At each side of a round robot, the front and rear skirts meet outside the drive wheel. Design the piece that both screw to there. It also props the deck off the base plate at that point.

Heights are from the base plate's top; distances are from the robot's middle plane. The deck's underside is at 207 mm. Plate and deck each have two 5.5 mm holes, 24 mm apart fore and aft, at 224 mm. The tyre's outer face is at 207.5 mm.

The skirts' tabs lie against a plane at 242.5 mm, with 4.5 mm holes in one vertical line midway between the plate's holes, at heights of 15, 62, 158 and 184 mm. A cover over the joint carries two magnets, which must grip the same plane at 38.5 and 134.5 mm.

Someone shoving the braked robot leans on the skirt with 90 N; take it all at mid-height. We need 2,000 a year, and every screw is driven from outside.

The magnets ask for steel, and the job is a flat face with a foot at each end, so this is a C bent from 2 mm S235 sheet, laser-cut and powder-coated.

The web's outer face lies on the 242.5 mm plane. The feet turn inward and are 27 mm long, so they end at 215.5 mm, 8 mm clear of the tyre. The bracket is 207 mm high and 44 mm wide.

With 90 N at mid-height and the ends taken as hinges, the moment is 90 × 207 / 4 = 4,660 N mm. The web's section modulus is 29 mm³, which gives 159 MPa against a yield of 235 MPa. No hole lies at mid-height.

Two millimetres is too thin to tap, and nobody can hold a nut behind the web once the wheel is in. So all eight holes take clinch nuts on the inner side: four M4 for the tabs and two M5 in each foot.

The model, in build123d:

```python
"""Side bracket. Stands outside the wheel, between base plate and deck, and takes the skirts' tabs.

Drawn with z = 0 on the base plate's top and y = 0 on the web's outer face, 242.5 from the robot's middle plane; -y is inward.
The constants give places on the robot at their height above the floor, where the base plate's top is at 95.
"""

from build123d import *

BODY_TOP = 1092
NOSE_SCREW_Z = 164
TAB_Y = 242.5
FRONT_TABS, REAR_TABS = (110, 279), (157, 253)
BLOCK_X = 230
BLOCK_SCREWS = (114.5, 157)
TAIL_SCREW = (57, 155)
SHEET, BEND_R = 2, 2
BEND_OUT = BEND_R + SHEET
CLINCH = {3: (4.2, 6.3, 1.5), 4: (5.4, 7.9, 2), 5: (6.4, 8.7, 2), 6: (8.7, 11, 4)}  # self-clinching nuts by thread: hole, body, height
PLATE_LOW = 87
PLATE_TOP = 95
TRAY_R, TRAY_TOP = 236, 186
DECK_LOW, DECK_TOP = 302, 305
DECK_POSTS = ((-190, 90), (-190, -90), (102, 0))  # the battery slides in between the first two, up to the third
DECK_POST_D = 20
BRACKET_W, BRACKET_SCREW_Y, BRACKET_SCREW_PITCH = 44, 224, 24
LEAD_WHEEL_X = 200
LEAD_WHEEL_SCREWS = 38
MASTER_SWITCH = (-140, -160)
MASTER_SCREWS = 44
BATTERY_SIZE = (210, 150, 80)
BATTERY_X = DECK_POSTS[2][0] - DECK_POST_D / 2 - BATTERY_SIZE[0] / 2
STRAP_OFFSET = 90
STRAP_SCREW_Y = 92
CHARGE_FOOT = (-219, 40)
DRIVER_AT, DRIVER_SCREWS = (-15, -66), (140, 70)
COMPUTER_AT, COMPUTER_SCREWS = (-15, 66), (140, 70)
CONVERTER_AT, REGULATOR_AT, CONVERTER_SCREWS = (20, -85), (10, 92), 86
FRAME_Y = 172
FRAME_FOOT_Y, FRAME_FOOT_X = 187, (-72, -42, 42, 72)
PAN_X = 180
PAN_Y = FRAME_Y - SHEET
PAN_SCREW_DROP = 16
PAN_SCREW_X = 70
FLOOR_PAN, SHELF_PAN, TOP_PAN = 420, 812, BODY_TOP
SHELL_SCREW_Y = 75
BULKHEAD_SCREWS = (510, 710)
BULKHEAD_SCREW_X = 60
HEAD_COMPUTER_AT = (75, 0)
HEAD_COMPUTER_SCREWS = 140
TANK_X = (-148, 20)
CLAMP_Y = -32
CLAMP_SCREW_Z = 731
BLOWER_AT = (112, -29)
BLOWER_FOOT_X = 166
BLOWER_FOOT_SCREWS = 30
X, Y, Z = Vector(1, 0, 0), Vector(0, 1, 0), Vector(0, 0, 1)
SIDES = (1, -1)


def rod(start, way, d, length):
    return Solid.make_cylinder(d / 2, length, Plane(start, z_dir=way))


def corners(at, pitch):
    return [(at[0] + a * pitch[0] / 2, at[1] + b * pitch[1] / 2) for a in SIDES for b in SIDES]


def strip(plane, middle, width):
    """A strip with square bends, from the corners of its middle line."""
    points = [Vector(p) for p in middle]
    lefts = [Z.cross((b - a).normalized()) * SHEET / 2 for a, b in zip(points, points[1:])]
    shifts = [lefts[0], *[a + b for a, b in zip(lefts, lefts[1:])], lefts[-1]]
    with BuildPart() as bent:
        with BuildSketch(plane) as section:
            with BuildLine():
                Polyline(*[p + s for p, s in zip(points, shifts)], *[p - s for p, s in zip(points[::-1], shifts[::-1])], close=True)
            make_face()
            for p, s, a, b in zip(points[1:], shifts[1:], lefts, lefts[1:]):
                inside = s if a.cross(b).Z > 0 else -s
                fillet(section.vertices().sort_by_distance(p + inside)[0], BEND_R)
                fillet(section.vertices().sort_by_distance(p - inside)[0], BEND_OUT)
        extrude(amount=width / 2, both=True)
    return bent.part


STRAP_SCREWS = corners((BATTERY_X, 0), (2 * STRAP_OFFSET, 2 * STRAP_SCREW_Y))
CHARGE_SCREWS = [(CHARGE_FOOT[0], side * CHARGE_FOOT[1]) for side in SIDES]
MASTER_EARS = [(MASTER_SWITCH[0] + side * MASTER_SCREWS / 2, MASTER_SWITCH[1]) for side in SIDES]
FORK_SCREWS = [(LEAD_WHEEL_X, side * LEAD_WHEEL_SCREWS / 2) for side in SIDES]
UNIT_SCREWS = corners(DRIVER_AT, DRIVER_SCREWS) + corners(COMPUTER_AT, COMPUTER_SCREWS)
FOOT_SCREWS = [(x, side * FRAME_FOOT_Y) for side in SIDES for x in FRAME_FOOT_X]
CONVERTER_EARS = [(x + side * CONVERTER_SCREWS / 2, y) for x, y in (CONVERTER_AT, REGULATOR_AT) for side in SIDES]
HEAD_EARS = [(HEAD_COMPUTER_AT[0], side * HEAD_COMPUTER_SCREWS / 2) for side in SIDES]
BLOWER_FEET = [(BLOWER_FOOT_X, BLOWER_AT[1] + side * BLOWER_FOOT_SCREWS / 2) for side in SIDES]
CLAMP_HOLES = [(CLAMP_Y + side * 7, CLAMP_SCREW_Z) for side in SIDES]
BRACKET_H = DECK_LOW - PLATE_TOP


def pan_threads(top):
    z = top - PAN_SCREW_DROP
    return [((a * PAN_X, b * SHELL_SCREW_Y, z), X * -a, 4, SHEET) for a in SIDES for b in SIDES] + [((a * PAN_SCREW_X, b * PAN_Y, z), Y * -b, 5, SHEET) for a in SIDES for b in SIDES]


def down_threads(places, z, d, depth=SHEET):
    return [((x, y, z), -Z, d, depth) for x, y in places]


TAPPED = {"base plate": down_threads(STRAP_SCREWS + CHARGE_SCREWS + FORK_SCREWS, PLATE_TOP, 5, PLATE_TOP - PLATE_LOW) + down_threads(MASTER_EARS, PLATE_TOP, 4, PLATE_TOP - PLATE_LOW)}
CLINCHED = {
    "electronics tray": down_threads(UNIT_SCREWS, TRAY_TOP, 4) + [((TRAY_R, 0, NOSE_SCREW_Z), -X, 3, SHEET)],
    "deck": down_threads(FOOT_SCREWS, DECK_TOP, 6, DECK_TOP - DECK_LOW) + down_threads(CONVERTER_EARS, DECK_TOP, 4, DECK_TOP - DECK_LOW),
    "side bracket": [((0, 0, z - PLATE_TOP), -Y, 4, SHEET) for z in FRONT_TABS + REAR_TABS]
    + [((side * BRACKET_SCREW_PITCH / 2, BRACKET_SCREW_Y - TAB_Y, z), way, 5, SHEET) for side in SIDES for z, way in ((0, Z), (BRACKET_H, -Z))],
    "charge bracket": [((-BLOCK_X, y, z), X, 3, SHEET) for y, z in [*[(0, z) for z in BLOCK_SCREWS], *[(side * TAIL_SCREW[0], TAIL_SCREW[1]) for side in SIDES]]],
    "floor pan": pan_threads(FLOOR_PAN),
    "shelf pan": pan_threads(SHELF_PAN) + down_threads(BLOWER_FEET, SHELF_PAN, 4),
    "top pan": pan_threads(TOP_PAN) + [((*at, TOP_PAN - SHEET), Z, 4, SHEET) for at in HEAD_EARS],
    "bulkhead": [((BULKHEAD_SCREW_X, side * PAN_Y, z), Y * -side, 5, SHEET) for side in SIDES for z in BULKHEAD_SCREWS],
    "tank clamp": [((TANK_X[1], y, z), -X, 4, SHEET) for y, z in CLAMP_HOLES],
}


def threads(name):
    return [rod(*hole) for hole in TAPPED.get(name, [])] + [rod(at, way, CLINCH[d][0], depth) for at, way, d, depth in CLINCHED.get(name, [])]


h, leg = SHEET / 2, -27
with BuildPart() as bracket:
    add(strip(Plane.YZ, [(leg, h), (-h, h), (-h, BRACKET_H - h), (leg, BRACKET_H - h)], BRACKET_W))
    add(threads("side bracket"), mode=Mode.SUBTRACT)

result = bracket.part
```
